- A shell for the right forearm of a picking robot. It also has to close the elbow's outer side, which would otherwise gape.
- Datum: the elbow's axis; z up along the straight arm, x toward the robot's middle, where the forearm folds by up to 130°.
- Upper arm's cover: 73 mm across, ends at z = 33. Its inner side is cut back along a line 21° off its axis.
- Wrist's cover: 66 mm across, begins at z = −82 and turns against the forearm.
- Inside, fixed to the forearm, is a bracket whose corners reach a radius of 32 mm, down to z = −54. Its rear face, 28.5 mm behind the axis, has M2.5 threads at x = ±7.5 and z = −44.
- Wet leaves, light knocks.
- Yearly number: 20.

The elbow decides this shape. A plain tube would jam when the arm folds, so the inner side is cut back along a line 27° off the axis. Folded, the two arms lie 50° apart and the upper cover takes 21°, so 2° stay free.

On the outer side the shell runs up past the elbow's axis to z = 30.5, leaving a 2.5 mm gap. That lip swings away from the upper arm as the elbow bends. Its front and back are trimmed to an ellipse that stays within 30.4 mm of the axis, so no angle brings them against the upper cover at 33 mm.

The tube tapers from 73 to 66 mm to meet the wrist, with a 1 mm gap there. With a 2 mm wall it still passes the bracket's corners by about 0.4 mm.

PA12 sintered from powder gives the lip, taper and two bosses in one piece without tooling.

The model, in build123d:

```python
"""Forearm cover right."""

import math
from collections import namedtuple
from functools import cache
from build123d import *

FOREARM = 116
FORE_DROP = 86
COVER_WALL = 2
ELBOW_R = 36.5
WRIST_R = 33
ELBOW_GAP = 33
Module = namedtuple("Module", "size d race gear seat spigot length stator bearing tube case out dowel flange stack plate ratio rated peak watts grams")
J11 = Module(11, 44, 6.5, 16, 32, 0, 44, (32, 20, 9), (6800, 10, 19, 5), (7, 5.5, 7.5), (2.5, 4, 38.5), (2.5, 4, 26.5), (2, 6), 33, 30, 4, 100, 5, 8, 50, (110, 42, 18, 4))
J14 = Module(14, 52, 6, 17, 36, 0, 48, (38, 24, 12), (6801, 12, 21, 5), (8, 6.5, 9), (3, 4, 45), (3, 4, 29), (3, 8), 36, 36, 5, 100, 7.7, 19, 120, (180, 80, 28, 6))
CLEAR = {2: 2.4, 2.5: 2.9, 3: 3.4, 4: 4.5, 5: 5.5, 6: 6.6, 8: 9}
Y = Vector(0, 1, 0)


def grid(xs, ys, zs):
    return [(x, y, z) for x in xs for y in ys for z in zs]


def both(value):
    return -value, value


def front_plane(y):
    """A sketch plane with x to the right and z up, which is extruded toward -y."""
    return Plane.XZ.offset(-y)


def outline(points, plane=Plane.XY, radius=0):
    """A polygon; a point's third number, or else radius, rounds that corner."""
    with BuildSketch() as sketch:
        with BuildLine():
            Polyline(*[p[:2] for p in points], close=True)
        make_face()
        for p in points:
            if r := (p[2] if len(p) > 2 else radius):
                fillet(sketch.vertices().sort_by_distance((*p[:2], 0))[0], r)
    face = sketch.face()
    return plane * (face if face.normal_at().Z > 0 else -face)


def posts(points, way, d, length, mode=Mode.ADD):
    add([Solid.make_cylinder(d / 2, length, Plane(origin=p, z_dir=way)) for p in points], mode=mode)


def holes(points, way, d, depth):
    posts(points, way, d, depth, Mode.SUBTRACT)


def out_face(j):
    """From the arm's axis to the output face of a crosswise module."""
    return (j.length - j.plate) / 2


Yoke = namedtuple("Yoke", "on holds drop half thick bevel haunch foot cover slot")
ELBOW_YOKE = Yoke(J14, J11, FORE_DROP, 19, 7, 4.5, (17, -27), 8, (-44,), (-29, -41))
COVER_SCREW_X = 7.5
COVER_BORE = 5.4


def yoke_back(y):
    return out_face(y.on) + y.thick


def cover_bosses(points, way, reach, outer, seat=1.5):
    """Bosses from a link's face out to a cover's outer body, each with a sunk hole for an M2.5 screw."""
    add([Solid.make_cylinder(4, reach, Plane(origin=p, z_dir=way)) & outer for p in points])
    holes(points, way, CLEAR[2.5], reach)
    holes([Vector(p) + way * seat for p in points], way, COVER_BORE, reach)


def tube_body(rows):
    """The solid of revolution under rows of (radius, z)."""
    return Solid.revolve(outline([(0, rows[0][1]), *rows, (0, rows[-1][1])], Plane.XZ), 360, Axis.Z).rotate(Axis.Z, 70)


RIM_LAND = 1  # a sintered cover's rim ends so thick, where it would run out to a feather edge


def round_scoop(part):
    fillet(part.edges().filter_by(GeomType.ELLIPSE).sort_by(SortBy.LENGTH)[-2], RIM_LAND / 2)


def handed(part, side):
    """The right arm's piece, or its mirror image for the left."""
    return part if side < 0 else mirror(part, Plane.YZ)


@cache
def make_forearm_cover(side):
    end, lip = WRIST_R + 2 - FOREARM, ELBOW_GAP - 2.5
    rows = [(WRIST_R, end), (ELBOW_R, -15), (ELBOW_R, lip)]
    outer = tube_body(rows)
    with BuildPart() as p:
        add(outer.cut(tube_body([(r - COVER_WALL, z) for r, z in rows])))
        cover_bosses(grid(both(COVER_SCREW_X), [yoke_back(ELBOW_YOKE)], ELBOW_YOKE.cover[-1:]), Y, 12, outer)
        with BuildSketch(front_plane(50)):
            add(outline([(0, 0), (50, -50 / math.tan(math.radians(27))), (50, 40), (0, 40)]))
            Ellipse(27, lip - 0.1, mode=Mode.SUBTRACT)
        extrude(amount=100, mode=Mode.SUBTRACT)
        round_scoop(p)
    return handed(p.part, side)


result = make_forearm_cover(-1)
```
